You are designing the rear half of a toy robot's left upper arm. Datum: the shoulder ball's centre; x outwards, y rearwards, z up. The front half meets yours at y = 0 and will be matched to it.

- Shoulder: an acetal ball, 7.8 mm, on a stem from −x. The stem's neck is a cone about the ball's centre with a half angle of 38°, and swings 20° every way. The torso's pad lies at x −4.7; its rim, 10.5 mm across, at x −4.9. A rubber ring in the front half presses the ball into yours with 12 N.
- Elbow link, turning about a vertical axis at x 2.55: collar 11.2 mm across, top at z −9.5; journal 4.0; flange 6.6 from z −7.5 to −6.3; stub 3.6 up to z −4.8, with a rubber ring 3.5 x 1.2 that must brake the twist.

The arm bears a 90 N pull for ten seconds. No fastener may show from the front. 100,000 a year.

White ABS, injection moulded and parted at y = 0, lets ball and link be laid in before the arm is shut. The walls are 1.5 mm.

The ball's seat is 7.9 mm across. Its mouth is a cone of 58° half angle, the neck's 38° plus 20° of swing. That leaves a lip round the ball of π(3.9² − 3.35²) = 12.5 mm² over both halves: 7 MPa at 90 N.

The mouth allows the 20° of swing, but an upright inner face at x −3.5 would not. Tipped toward or away from the body, it would meet the pad's rim at 14°, where 4.9 cos 14° − 5.25 sin 14° = 3.5 mm: 6° short. At 20° the rim comes to x −2.8, as 4.9 cos 20° − 5.25 sin 20° = 2.8 mm, and lies 6.6 mm from the x axis. So the face falls away from x −3.1 at the mouth's edge to x −2.6 at 6.5 mm from that axis, which leaves the rim 0.2 mm, and on to x −2.4 at the arm's lower end. It is coned about the x axis, so that it clears the pad whichever way the arm swings. At the lower end the link's collar stands 0.7 mm proud of it.

Below, a 1.8 mm floor lies between the link's collar and flange with 0.1 mm of play at each. Above the flange, a 5.4 mm gland squeezes the ring from 1.2 to 0.9 mm. At the seam it widens to 6.2 mm, so that closing does not nip the rubber.

One 2 mm screw enters from behind, in a well on the outer side, clear of the ball. Its head rests on 3.4 mm of solid plastic. A 1.5 mm dowel above the ball stops the halves from turning about the screw.

CAD program (CadQuery, mm):

```python
"""Left upper arm rear."""

import math
import cadquery as cq

DRAFT = 1.0
CORE_DRAFT = 0.6  # ribs and long bosses
PLAY = 0.1  # on each side, between mouldings that only locate each other
FIT = 2 * PLAY  # across a peg, tab or flange
DOWEL_D, DOWEL_L, DOWEL_BOSS = 1.5, 1.6, 3.5
LEAD = 0.3  # lead-in chamfers

SCREW_CLEAR, SCREW_WELL, SCREW_BOSS = 2.2, 4.2, 4.2
WELL_WALL = 1.0

ARM_BALL = 7.8
STEM_NECK = 4.8
ARM_IN, ARM_AXIS, ARM_END = -3.6, 2.55, -9.4
# rows (z, x0, x1, front, rear) that steer a smooth curve
UPPER_ARM = ((ARM_END, -3.3, 8.4, 5.8, 5.8), (-7, -3.4, 8.6, 6, 6), (-3.5, ARM_IN, 9, 6.5, 6.5), (0.5, ARM_IN, 8.8, 6.7, 6.7), (4.6, ARM_IN, 7.2, 6.2, 6.2),
             (7.4, ARM_IN, 4, 4.6, 4.6), (8, -2.6, 0.8, 2, 2))
ARM_FULL = (2.8, 2.1)  # fullness of the section toward x0 and x1: 2 is an ellipse, 4 nearly square
ARM_WALL, ARM_FLOOR = 1.5, 1.8
CAP = ((-0.8, 10), (-0.8, -2.6), (5, -3.2), (11, -0.8), (11, 10))  # the raised shoulder cap, seen from the front
CAP_RISE, CAP_MARK, CAP_MARK_D = 0.4, (8.1, 4.7), 3.2
ARM_SCREW, ARM_SEAT_Y, ARM_DOWEL, ARM_SWING = (5.1, -2.9), 3.4, (0, 6), 20
ARM_RELIEF = ((6.5, 2.6), (12, 2.2))  # the inner face falls away from the torso's pad: distance from the x axis, and reach toward the body
JOURNAL_D = 4
ELBOW_FLANGE_D = 6.6
ELBOW_FLANGE_T = 1.3
TWIST_GLAND_D = 5.4
TWIST_GLAND_H = 1.5
TWIST_GLAND_MOUTH = 6.2


def mix(a, b, t):
    return tuple(u + (v - u) * t for u, v in zip(a, b))


def spaced(points, count):
    """So many points at even steps along a fine polyline."""
    run = [0]
    for a, b in zip(points, points[1:]):
        run.append(run[-1] + math.dist(a, b))
    spots = []
    for k in range(count):
        s = run[-1] * k / (count - 1)
        i = min(sum(r <= s for r in run), len(points) - 1) - 1
        spots.append(mix(points[i], points[i + 1], (s - run[i]) / (run[i + 1] - run[i])))
    return spots


def steered(rows, count=240):
    """Points of the cubic B-spline that the rows steer."""
    spans = len(rows) - 3
    knots = [0] * 3 + list(range(spans + 1)) + [spans] * 3
    for t in (spans * i / count for i in range(count + 1)):
        k = min(int(t), spans - 1)
        d = list(rows[k:k + 4])
        for level in (1, 2, 3):
            for j in range(3, level - 1, -1):
                d[j] = mix(d[j - 1], d[j], (t - knots[j + k]) / (knots[j + k + 4 - level] - knots[j + k]))
        yield d[3]


def stations(rows, inset):
    """The skin's rows at even steps, moved inward by inset."""
    fine, moved = list(steered(rows)), []
    for k, row in enumerate(fine):
        a, b = fine[max(k - 1, 0)], fine[min(k + 1, len(fine) - 1)]
        slopes = [way * (b[i] - a[i]) / (b[0] - a[0]) for i, way in ((1, -1), (2, 1), (3, 1), (4, 1))]
        mean = math.copysign(math.hypot(*slopes) / 2, sum(slopes)) * min(1, abs(sum(slopes)) / 0.8)
        lift = mean / math.hypot(1, mean)
        steps = [inset * min(math.hypot(1, s) - s * lift, 1.4) for s in slopes]
        moved.append((row[0] + inset * lift, row[1] + steps[0], row[2] - steps[1], row[3] - steps[2], row[4] - steps[3]))
    z0, z1 = fine[0][0] + inset, fine[-1][0] - inset
    kept = [r for r in moved if z0 - 1e-6 <= r[0] <= z1 + 1e-6]
    a, b = kept[0][0], kept[-1][0]
    return spaced([(z0 + (r[0] - a) * (z1 - z0) / (b - a), *r[1:]) for r in kept], 24)


def skin_section(row, past):
    """The rear half of a section, which runs on past the parting. Its flanks and its plane lean by the draft."""
    z, x0, x1, _, depth = row
    mid, half, slope = (x0 + x1) / 2, (x1 - x0) / 2, math.tan(math.radians(DRAFT))
    fine = [(x1 + slope * past, -past)]
    for k in range(301):
        t = k * math.pi / 300
        power = 2 / ARM_FULL[k < 150]
        rise = math.sin(t) ** power if 0 < k < 300 else 0
        x = mid + (half - slope * depth * rise) * math.copysign(abs(math.cos(t)) ** power, math.cos(t))
        fine.append((x, rise * depth))
    fine.append((x0 - slope * past, -past))
    low, high = UPPER_ARM[0][0], UPPER_ARM[-1][0]
    lean = 0.7 * slope * (low + high - 2 * z) / (high - low)
    points = [cq.Vector(x, y, z + lean * y) for x, y in spaced(fine, 23)]
    return cq.Wire.assembleEdges([
        cq.Edge.makeSpline(points, parameters=list(range(len(points)))),
        cq.Edge.makeLine(points[-1], points[0]),
    ])


def hull(inset=0.0):
    """The solid rear half of the arm's skin, inset from its surface. It reaches about 1 past the parting."""
    return cq.Solid.makeLoft([skin_section(row, 1.2 + inset / 3) for row in stations(UPPER_ARM, inset)])


def peg(at, d, y0, y1, draft):
    """A round boss or hole along Y through (x, z), d across at y0; it narrows by draft toward y1."""
    length = y1 - y0
    return cq.Solid.makeCone(d / 2, d / 2 - length * math.tan(math.radians(draft)), length,
                             cq.Vector(at[0], y0, at[1]), cq.Vector(0, 1, 0))


def pad(at, width, height, depth=9):
    """A rectangular rib about (x, z), which widens by the draft from the seam to its depth."""
    grow = depth * math.tan(math.radians(DRAFT))
    return cq.Workplane("XY", origin=(at[0], 0, at[1])).wedge(
        width, depth, height, -grow, -grow, width + grow, height + grow, centered=(True, False, True))


def screw_well(at, seat, floor, draft=CORE_DRAFT, reach=34):
    """The well for a screw's head, which opens to the rear from its seat, and the hole through its floor."""
    r, flare = SCREW_WELL / 2, reach * math.tan(math.radians(draft))
    return (
        cq.Workplane("XY", origin=(at[0], seat, at[1]))
        .polyline([(0, -floor - 0.2), (SCREW_CLEAR / 2 - 0.03, -floor - 0.2), (SCREW_CLEAR / 2 + 0.03, 0),
                   (r, 0), (r + flare, reach), (0, reach)])
        .close()
        .revolve(360, (0, 0, 0), (0, 1, 0))
    )


def dowel(at):
    """A pin on the seam of a rear half."""
    r = DOWEL_D / 2
    return (
        cq.Workplane("XY", origin=(at[0], 0, at[1]))
        .polyline([(0, 0.5), (r, 0.5), (r - 0.03, LEAD - DOWEL_L), (r - LEAD, -DOWEL_L), (0, -DOWEL_L)])
        .close()
        .revolve(360, (0, 0, 0), (0, 1, 0))
    )


def upper_arm_outer():
    cap = (
        cq.Workplane("XZ", origin=(0, -0.3, 0))
        .polyline(CAP)
        .close()
        .extrude(-10.3)
        .edges("|Y")
        .filter(lambda e: e.Center().z < -2)
        .fillet(2.6)
        .intersect(cq.Workplane(obj=hull(-CAP_RISE)))
    )
    return (
        cq.Workplane(obj=hull())
        .union(cap)
        .cut(peg(CAP_MARK, CAP_MARK_D, -1, 8, -DRAFT))  # the oval mark on the cap
        .cut(cq.Workplane("XY", origin=(0, -2.5, 0)).box(120, 5, 120))
    )


STEM_FLARE = math.asin(STEM_NECK / ARM_BALL)  # the neck is a cone about the ball's centre, so that it lands on the socket's mouth along a line
FLANGE_TOP = ARM_FLOOR + ELBOW_FLANGE_T  # above the arm's end


def stem_mouth():
    """What the arm leaves free at the seam for the stem's neck."""
    depth, past = 3.1, 4.2  # the mouth's edge, and a level clear of the arm
    profile = [(0, 0), (depth * math.tan(STEM_FLARE + math.radians(ARM_SWING)), depth), *ARM_RELIEF, (ARM_RELIEF[-1][0], past), (0, past)]
    return (
        cq.Workplane("XZ")
        .polyline([(-h, r) for r, h in profile])
        .close()
        .revolve(360, (0, 0, 0), (1, 0, 0))
    )


def elbow_seat():
    """What the arm leaves free at the seam for the elbow link, and the ring on its stub."""
    r, flange, top = (JOURNAL_D + PLAY) / 2, ELBOW_FLANGE_D / 2 + FIT, FLANGE_TOP + TWIST_GLAND_H
    link = (
        cq.Workplane("XZ", origin=(ARM_AXIS, 0, ARM_END))
        .polyline([(0, -0.5), (r + 0.6, -0.5), (r, 0.2), (r, ARM_FLOOR), (flange, ARM_FLOOR), (flange, FLANGE_TOP + PLAY),
                   (1, FLANGE_TOP + PLAY), (1, top + 0.4), (0, top + 0.4)])  # its tip clears the gate's scar
        .close()
        .revolve(360, (0, 0, 0), (0, 1, 0))
    )
    # the gland widens at the seam, which so takes the ring in without a nip
    tangent = TWIST_GLAND_D ** 2 / 2 / TWIST_GLAND_MOUTH
    rise = math.sqrt(TWIST_GLAND_D ** 2 / 4 - tangent ** 2)
    gland = (
        cq.Workplane("XY", origin=(ARM_AXIS, 0, ARM_END + FLANGE_TOP))
        .moveTo(tangent, -rise)
        .lineTo(TWIST_GLAND_MOUTH / 2, 0)
        .lineTo(tangent, rise)
        .threePointArc((0, TWIST_GLAND_D / 2), (-tangent, rise))
        .lineTo(-TWIST_GLAND_MOUTH / 2, 0)
        .lineTo(-tangent, -rise)
        .threePointArc((0, -TWIST_GLAND_D / 2), (tangent, -rise))
        .close()
        .extrude(TWIST_GLAND_H + PLAY)
    )
    return link.union(gland)


def upper_arm_rear():
    fittings = (
        cq.Workplane(obj=peg((0, 0), ARM_BALL + 2.4, 0, 9, -DRAFT))
        .union(peg(ARM_SCREW, SCREW_WELL + 2 * WELL_WALL, 0, 9, -DRAFT))
        .union(pad((ARM_AXIS, ARM_END), 14, 2 * (FLANGE_TOP + TWIST_GLAND_H + 1.2)))  # the floor, and the gland's walls
        .union(pad((ARM_IN, 0), 4.2, 16))
        .union(pad(ARM_DOWEL, DOWEL_BOSS, 4))
        .union(pad((ARM_SCREW[0] + 2.5, ARM_SCREW[1]), 5, SCREW_BOSS - 0.6))
        .intersect(cq.Workplane(obj=hull(ARM_WALL / 2)))
    )
    return (
        upper_arm_outer()
        .cut(cq.Workplane(obj=hull(ARM_WALL)))
        .union(fittings)
        .cut(cq.Workplane("XY").sphere((ARM_BALL + PLAY) / 2))
        .cut(stem_mouth())
        .cut(elbow_seat())
        .cut(screw_well(ARM_SCREW, ARM_SEAT_Y, ARM_SEAT_Y))
        .union(dowel(ARM_DOWEL))
    )


result = upper_arm_rear()
```
